A light gripper has to bolt to a robot flange to ISO 9409-1-50-4-M6, which has a 31.5 mm pilot bore, four M6 threads on a 50 mm circle and a 6 mm pin on the same circle, 45° from two of them. This plate makes the connection. Under it, on the same axis, sits the gripper's coupling: a round head of 32 mm with a lobe that reaches out to 31 mm below the robot's pin. The head offers three M4 threads and two 2.5 mm dowels, all at radius 10.7. Seen from above, one thread is in line with the lobe and the others are 120° to either side; one dowel is opposite the lobe, the other 60° clockwise from it. An M5 screw with an 8.5 mm head lies in the coupling's centre and must be reachable with the plate on. A knock on the gripper can put 13.7 N·m on the joint. Nothing but the pilot may stand above the robot's face. Output is 1,000 a year.

The two bolt patterns don't overlap, so one flat plate can hold both: M4 screws down into the coupling first, then M6 up into the robot, outside the 32 mm head. The knock loads the worst M4 with about 390 N, which is modest for that size.

It is milled from 6061-T6 plate in two set-ups and anodised. The disc is 63 mm across and 5 thick, with a pilot of 31.48 mm, 2.5 high. The M4 heads sink 4.3 mm into the 7.5 mm of metal at the pilot, so they end up below its face and 3.2 mm remains under them.

A 10 mm eye lets the M5 screw and its key through. Dowel holes of 2.52 mm fix the angle to the coupling, and a 6.03 mm hole takes the robot's pin. A standard 6 mm dowel pin (m6) measures up to 6.012 mm, so a hole of 6.00 would be up to 0.012 mm too tight. The hole is reamed to measure 6.03 mm after anodising, which leaves the largest pin 0.018 mm of play. Three bays of 18 mm radius between the M6 holes remove weight; the fourth side stays whole round the pin.

CAD program (CadQuery, mm):

```python
"""Flange plate."""

from math import cos, radians, sin
import cadquery as cq

CLEAR = {2.5: 2.7, 3: 3.4, 4: 4.5, 5: 5.5, 6: 6.6}
LEAD_IN = 0.3
EDGE = 0.2
DOWEL_D = 2.5
DOWEL_FREE = DOWEL_D + 0.02
LOBE_ANGLE = 120
PLATE_SCREW_R = 10.7
PLATE_SCREW_ANGLES = (0, 120, 240)
PLATE_DOWEL_ANGLES = (60, 300)
PLATE_D, PLATE_T, PLATE_PILOT_D, PLATE_PILOT = 63, 5, 31.48, 2.5
HOST_CIRCLE, HOST_PIN_D, HOST_SCREW_ANGLES = 50, 6, (45, 135, 225, 315)  # from the pin, which stands over the lobe
HOST_PIN_FREE = HOST_PIN_D + 0.03  # after anodising; an m6 pin measures up to 6.012
PLATE_COUNTERBORE_D, PLATE_SCREW_SINK, PLATE_EYE = 7.5, 4.3, 10
BAY_R, BAY_AT, BAY_ANGLES, BAY_CORNER = 18, 35, (90, 180, 270), 3  # three bays between the screws lighten it


def polar(r, angle):
    return r * cos(radians(angle)), r * sin(radians(angle))


PLATE_SCREWS = [polar(PLATE_SCREW_R, a) for a in PLATE_SCREW_ANGLES]
PLATE_DOWELS = [polar(PLATE_SCREW_R, a) for a in PLATE_DOWEL_ANGLES]
HOST_SCREWS = [polar(HOST_CIRCLE / 2, LOBE_ANGLE + a) for a in HOST_SCREW_ANGLES]
HOST_PIN = polar(HOST_CIRCLE / 2, LOBE_ANGLE)

PLATE_TOP = PLATE_T + PLATE_PILOT

pilot = (
    cq.Workplane("XY")
    .circle(PLATE_PILOT_D / 2)
    .extrude(PLATE_TOP)
    .faces(">Z")
    .edges()
    .chamfer(LEAD_IN)
)

plate = (
    cq.Workplane("XY")
    .circle(PLATE_D / 2)
    .extrude(PLATE_T)
    .polarArray(BAY_AT, LOBE_ANGLE + BAY_ANGLES[0], BAY_ANGLES[-1] - BAY_ANGLES[0], len(BAY_ANGLES))
    .circle(BAY_R)
    .extrude(PLATE_T, combine="cut")
    .edges("|Z")
    .fillet(BAY_CORNER)
    .faces("|Z")
    .edges()
    .chamfer(LEAD_IN)
    .union(pilot)
)

plate = (
    plate.faces(">Z")
    .workplane(origin=(0, 0, 0))
    .hole(PLATE_EYE)
    .pushPoints(HOST_SCREWS)
    .hole(CLEAR[6])
    .pushPoints(PLATE_SCREWS)
    .cboreHole(CLEAR[4], PLATE_COUNTERBORE_D, PLATE_SCREW_SINK)
)
plate = (
    plate.faces(">Z")
    .workplane(offset=-PLATE_PILOT, origin=(0, 0, 0))
    .pushPoints([HOST_PIN])
    .cskHole(HOST_PIN_FREE, HOST_PIN_FREE + 2 * LEAD_IN, 90)
)
plate = (
    plate.faces("<Z")
    .workplane(origin=(0, 0, 0))
    .pushPoints(PLATE_DOWELS)
    .cskHole(DOWEL_FREE, DOWEL_FREE + 2 * EDGE, 90)
)

result = plate
```
